Glazed tile must not be scratched by the metal foot that snaps it. One pad covers each of the foot's two soles. Datum: the score line, measured outward along the sole.
- The sole is flat but for its casting draft, which lifts it 1.5° from the centre line to each side, 0.4 mm at most. It is 28 mm wide as far as 35.3 mm out, then narrows evenly to 16 mm at its tip, 83 mm out, where its edge is rounded to 1.5 mm.
- It has two round holes, 4 mm across and 4.5 mm deep plus a drill point of 1.2 mm, on its centre line at 34 and 76 mm.
- The pad must push on by hand and come off for renewal.
- It may add at most 6 mm below the sole.
- Up to 5.9 kN presses on it, mostly near the tip, with porcelain grit in between.
- One shape must fit both soles: 16,000 a year.

TPU is soft enough for glaze and tough against grit, and it lets barbed pegs be moulded in one with the pad.

The sole of the pad is 3 mm thick, half of what the room allows. A rim 2 mm high wraps the metal's sides and tip with 0.1 to 0.2 mm of play, and more where the tip's edge is rounded. It is about 1.7 mm thick, and keeps the pad from being pushed sideways when the tile gives way. The inner end is open and starts 9 mm from the score.

Two pegs at 34 and 76 mm hold it on. Each is 4.4 mm thick and ends in a barb of 4.7 mm, so both are squeezed in the 4 mm hole. They are 3.3 mm tall, with a straight part of 1.5 mm, because TPU hardly loses volume and a squeezed peg grows longer. With a straight part of 2.5 mm, each peg would have 62.9 mm³ and the hole only 61.6 mm³, even with its drill point. Squeezed to 4 mm, such a peg would grow to about 5.1 mm and jam where the point begins to narrow, 4.5 mm deep, so the pad wouldn't seat. The shorter peg has 47.7 mm³; squeezed, it is about 3.8 mm long and stays 0.7 mm clear. The barb tapers to start by hand, and there is no undercut beyond what TPU gives in the mould.

The outline is symmetrical about its centre line, so the same pad turned round fits the other sole.

The model, in FreeCAD:

```python
"""Protector. A sole with a rim round its sides and tip."""

from math import degrees, radians, tan
import FreeCAD as App
import Part
from FreeCAD import Vector

WAIST_Y = 16
PLATE_Y = 22
PLATE_T = 6
WING_Y = (9, 83)
FOOT_T = 28
TIP_T = 16
PAD_T = 3
PAD_PEGS = (34, 76)
FORK_Y = (WAIST_Y + 0.3, PLATE_Y - 0.3, PLATE_Y + PLATE_T + 1.3, 35.3)
Z = Vector(0, 0, 1)


def mirrored(half):
    return half + [(-a, *rest) for a, *rest in reversed(half) if a]


def foot_half_t(y):
    """Half the width of the metal sole, y mm out from the score line."""
    return (FOOT_T - (FOOT_T - TIP_T) * max(y - FORK_Y[3], 0) / (WING_Y[1] - FORK_Y[3])) / 2


def drafted(points, z_top, z_bottom, radius, taper):
    """Solid on a counterclockwise convex outline, corners rounded, narrowing downwards."""
    corners = [Vector(x, y, 0) for x, y in points]
    count = len(corners)
    normals = [(corners[(i + 1) % count] - corners[i]).cross(Z).normalize() for i in range(count)]
    centres = [
        corners[i] - (normals[i - 1] + normals[i]) * (radius / (1 + normals[i - 1].dot(normals[i])))
        for i in range(count)
    ]
    levels = (
        (radius, Z * z_top),
        (radius - (z_top - z_bottom) * tan(radians(taper)), Z * z_bottom),
    )
    faces = []

    # top and bottom
    for r, rise in levels:
        edges = []
        for i in range(count):
            j = (i + 1) % count
            centre = centres[i] + rise
            middle = (normals[i - 1] + normals[i]).normalize()
            start = centre + normals[i - 1] * r
            end = centre + normals[i] * r
            edges.append(Part.Arc(start, centre + middle * r, end).toShape())
            edges.append(Part.LineSegment(end, centres[j] + rise + normals[i] * r).toShape())
        faces.append(Part.Face(Part.Wire(edges)))

    # conical corners and flat sides
    for i in range(count):
        j = (i + 1) % count
        before, after = normals[i - 1], normals[i]
        slant = Part.LineSegment(*[centres[i] + rise + before * r for r, rise in levels]).toShape()
        faces.append(slant.revolve(centres[i], Z, degrees(before.getAngle(after))))
        a, b = [centres[i] + rise + after * r for r, rise in levels]
        c, d = [centres[j] + rise + after * r for r, rise in levels]
        faces.append(Part.Face(Part.makePolygon([a, b, d, c, a])))

    return Part.makeSolid(Part.makeShell(faces))


sole = mirrored([(foot_half_t(y) + 1.8, y) for y in (WING_Y[0], FORK_Y[3], WING_Y[1] + 2)])
pad = drafted(sole, 2, -PAD_T, radius=2, taper=2)

recess = mirrored([(foot_half_t(y) + 0.1, y) for y in (0, FORK_Y[3], WING_Y[1] + 0.2)])
outline = Part.makePolygon([Vector(x, y, 0) for x, y in recess + recess[:1]])
pad = pad.cut(Part.Face(outline).extrude(Vector(0, 0, 2)))

# barbed pegs, short enough to grow in their holes when squeezed
peg = Part.makeCylinder(4.4 / 2, 1.5).fuse(
    Part.makeCone(4.7 / 2, 4.7 / 2 - 1.8 * tan(radians(16)), 1.8, Vector(0, 0, 1.5))
)
for y in PAD_PEGS:
    pad = pad.fuse(peg.translated(Vector(0, y, 0)))

result = pad.removeSplitter()
Part.show(result)
```
